A pool robot drags its supply cable behind it, and the cable should lie on the surface, out of the robot's way. Six floats spaced along it help to keep it there. Each should add at least 0.4 N of lift.

The cable is round, 9 mm thick, with a smooth plastic sheath. Floats are threaded on from its free end before the plug is fitted. After that they should stay where they are put while the cable is pulled about, yet an owner should be able to shift one by hand. No clips or ties, please, since they snag. The cable is coiled for storage, so keep each float under 200 mm long.

Sun, chlorine and salt apply. We need 120,000 a year.

Lift and grip can both come from a plain foam sleeve, so there is nothing to assemble. It is closed-cell foam of about 0.05 g/cm³, pressed in a shut mould round two pins that meet in the middle.

The body is 23 mm across and 150 mm long, with a neck 16.5 mm across and 6 mm long at each end. Its 55 cm³ of foam weigh about 3 g, so it lifts (55 - 3) g × 9.81 m/s² = 0.5 N.

The bore does the holding. It is 8 mm in the middle, 1 mm under the cable, and widens to 9.5 mm at both ends. The ends let the cable in easily, and the middle 108 mm or so stretches over the sheath and grips it. The taper also draws the two pins out of the foam.

The body's ends are rounded by 3 mm, so they don't catch when the cable is coiled.

The part in build123d (millimetres):

```python
"""Sleeve float."""

from build123d import *

FOAM_BORE = 8  # stretched over the cable, the floats stay where they are set
SLEEVE_D, SLEEVE_L, SLEEVE_END_R, NECK_D, NECK_L = 23, 150, 3, 16.5, 6
UP = (Align.CENTER, Align.CENTER, Align.MIN)
BOTH = (1, -1)


def sleeve_bore():
    """It grips the cable in the middle."""
    with BuildPart() as bore:
        with Locations([Plane((0, 0, 0), z_dir=(i, 0, 0)) for i in BOTH]):
            Cone(FOAM_BORE / 2, FOAM_BORE / 2 + 0.75, SLEEVE_L / 2 + NECK_L, align=UP)
    return bore.part


with BuildPart() as sleeve:
    Cylinder(SLEEVE_D / 2, SLEEVE_L, rotation=(0, 90, 0))
    fillet(sleeve.edges().filter_by(GeomType.CIRCLE), SLEEVE_END_R)
    Cylinder(NECK_D / 2, SLEEVE_L + 2 * NECK_L, rotation=(0, 90, 0))
    add(sleeve_bore(), mode=Mode.SUBTRACT)

result = sleeve.part
```
